A servomotor drives a robot joint through this pinion. There are three on each robot: 3,600 a year.

Distances run from the motor's flange face toward the shaft's tip:
- The shaft is 12.02 mm across from a 15 mm shoulder at 22 mm to its tip at 52 mm. Its 4 mm key is 20 mm long, stands 1.5 mm proud and is centred at 37 mm.
- The driven wheel has 71 teeth of module 1.5, with a 20° pressure angle and no profile shift. It lies from 35 to 51 mm, with its axis 66 mm from the motor's.
- Motor and pinion enter the gear case together through a 36 mm hole.
- Torque is 3.8 Nm rated and 8 Nm at peak, at 2,300 rpm, in oil.
- When a motor is replaced, its new pinion must run in any gear case without selection. Play in this mesh reaches the joint divided by 27.

The 66 mm centres and the 71-tooth wheel leave 17 teeth of module 1.5. The tip circle is 28.5 mm, which passes the 36 mm hole.

Free interchange matters more here than small play. The teeth are hobbed 0.06 mm thin, and the division by 27 makes that harmless at the joint.

The toothed length is 18 mm, so it overlaps the 16 mm wheel by 1 mm at each end. Behind the teeth a 21 mm hub continues to the shaft's shoulder, which sets the pinion's depth. Total length is 30 mm, and the keyway is broached right through.

Peak tooth force is only 8 / 0.01275 = 630 N, but the pinion turns fast over a long life. It is therefore made of 16MnCr5 and case-hardened. The 12 mm bore is ground afterwards for a light press on the shaft.

CAD program (CadQuery, mm):

```python
"""Motor pinion. z = 0 is its toothed end, at the shaft's tip, 52 mm from the motor's flange face; z runs back toward the flange."""

import math
import cadquery as cq

MODULE = 1.5
TEETH = 17
THIN = 0.06  # what comes off each tooth's thickness: it must run in any gear case, and 1/27 of its play reaches the joint
TIP_D = MODULE * (TEETH + 2)
KEY_WIDTH = 4
KEY_PROUD = 1.5  # how far it stands out of the shaft
WHEEL_FACE = 16
MOTOR_SHAFT_D = 12
TOOTHED_LENGTH = WHEEL_FACE + 2
HUB_D = 21
LENGTH = 30
EDGE = 0.5


def polar(radius, angle):
    return (radius * math.cos(math.radians(angle)), radius * math.sin(math.radians(angle)))


def flank_points():
    """(radius, half the tooth's angle in degrees) from root to tip, on an involute of 20 degrees; under the base circle it is radial."""
    pitch, angle = MODULE * TEETH / 2, math.radians(20)
    base, tip = pitch * math.cos(angle), TIP_D / 2
    root = tip - 2.25 * MODULE
    thick = MODULE * math.pi / 2 - THIN
    radii = [root, base, base + 0.4 * (tip - base), tip]
    rolls = [math.acos(min(1, base / r)) for r in radii]
    return [(r, math.degrees(thick / (2 * pitch) + math.tan(angle) - angle - math.tan(a) + a)) for r, a in zip(radii, rolls)]


def tooth_gaps():
    """The ring that a hob takes from a blank; a tooth points along +x."""
    side, step = flank_points(), 360 / TEETH
    root, tip = side[0][0], side[-1][0]
    ring = cq.Workplane("XY").circle(tip + 1).moveTo(*polar(root, -side[0][1]))
    for k in range(TEETH):
        rise, fall = ([polar(r, k * step + way * half) for r, half in side] for way in (-1, 1))
        if k:
            ring = ring.lineTo(*rise[0])
        ring = (
            ring.lineTo(*rise[1])
            .threePointArc(rise[2], rise[3])
            .lineTo(*polar(tip + 0.3, k * step))
            .lineTo(*fall[3])
            .threePointArc(fall[2], fall[1])
            .lineTo(*fall[0])
        )
    return ring.close().extrude(TOOTHED_LENGTH)


blank = (
    cq.Workplane("XY")
    .circle(TIP_D / 2)
    .extrude(TOOTHED_LENGTH)
    .edges("%CIRCLE")
    .chamfer(EDGE)
    .faces(">Z")
    .workplane()
    .circle(HUB_D / 2)
    .extrude(LENGTH - TOOTHED_LENGTH)
    .faces(">Z")
    .edges()
    .chamfer(EDGE)
    .faces(">Z")
    .workplane()
    .hole(MOTOR_SHAFT_D)
    .edges("%CIRCLE")
    .edges(cq.selectors.RadiusNthSelector(0))
    .chamfer(EDGE)
)

keyway = cq.Workplane("XY").box(
    MOTOR_SHAFT_D / 2 + KEY_PROUD + 0.2, KEY_WIDTH, LENGTH, centered=(False, True, False)
)

result = blank.cut(tooth_gaps()).cut(keyway)
```
